The piston of an air-cushion pipette displaces 12.5 µL per mm, nominally, over a 16 mm stroke. Variation in its diameter may add no more than 1 µL to 200 µL.

Datum: centre of the fixed seal, z = 0.
- Seal: greased FKM O-ring, 4 mm inside, 1.5 cord, in a gland from z = -0.9 to 0.9.
- A guide of 4.1 bore sits just above it. The piston is put in from above, through guide and seal, and is taken out for cleaning.
- A plastic head, 8.4 across and 6 high, will be moulded round the top end. Its underside is at z = 51.8 at the highest and 32.4 at the lowest. It must drag the piston up against about 1 N.
- Below the seal the passage narrows from 4.8 to 4.3 at z = -24.1, then to 3.6 at z = -27.1.
- Sample vapour, water, ethanol, and steam at 121 °C.

20,000 a year.

A 4 mm rod suits the O-ring and sweeps 12.57 µL/mm. An error of 0.01 mm on the diameter changes the volume by 2 x 0.01/4 = 0.5%, which is the whole 1 µL. So after turning, the rod is centreless ground and polished, which also spares the seal. Stainless 316 stands vapour and steam.

The length is 61 mm, with 4.2 mm of it above the head's underside. At the highest position the lower end is then at z = -5. Its lead-in takes up 2 mm, so the full diameter still reaches 2.1 mm below the gland. At the lowest position the end is at z = -24.4, where its tapered nose clears the narrowing passage.

The lead-in drops to 2.4 mm across and opens the O-ring gently when the piston goes back after cleaning. Near the top, a neck 3 mm across and 1.5 mm wide gives the moulded head something to grip.

CAD program (FreeCAD, mm):

```python
"""Piston. Ground and polished rod with a lead-in for the seal and a neck for its head.
Here z = 0 is the piston's lower end, not the centre of the seal; z points up in both."""

import FreeCAD as App
import Part
from FreeCAD import Vector

PISTON_D = 4
PISTON_L = 61
NECK_D, NECK_L, NECK_FROM_TOP, PISTON_LEAD = 3, 1.5, 1.5, (0.8, 2)


def turned(*points):
    """A solid of revolution about z from (radius, height) points."""
    outline = [Vector(x, 0, z) for x, z in points]
    profile = Part.Face(Part.makePolygon(outline + outline[:1]))
    return profile.revolve(Vector(0, 0, 0), Vector(0, 0, 1), 360)


r, neck = PISTON_D / 2, PISTON_L - NECK_FROM_TOP
result = turned((0, 0), (r - PISTON_LEAD[0], 0), (r, PISTON_LEAD[1]), (r, neck - NECK_L), (NECK_D / 2, neck - NECK_L), (NECK_D / 2, neck), (r, neck), (r, PISTON_L), (0, PISTON_L))
Part.show(result)
```
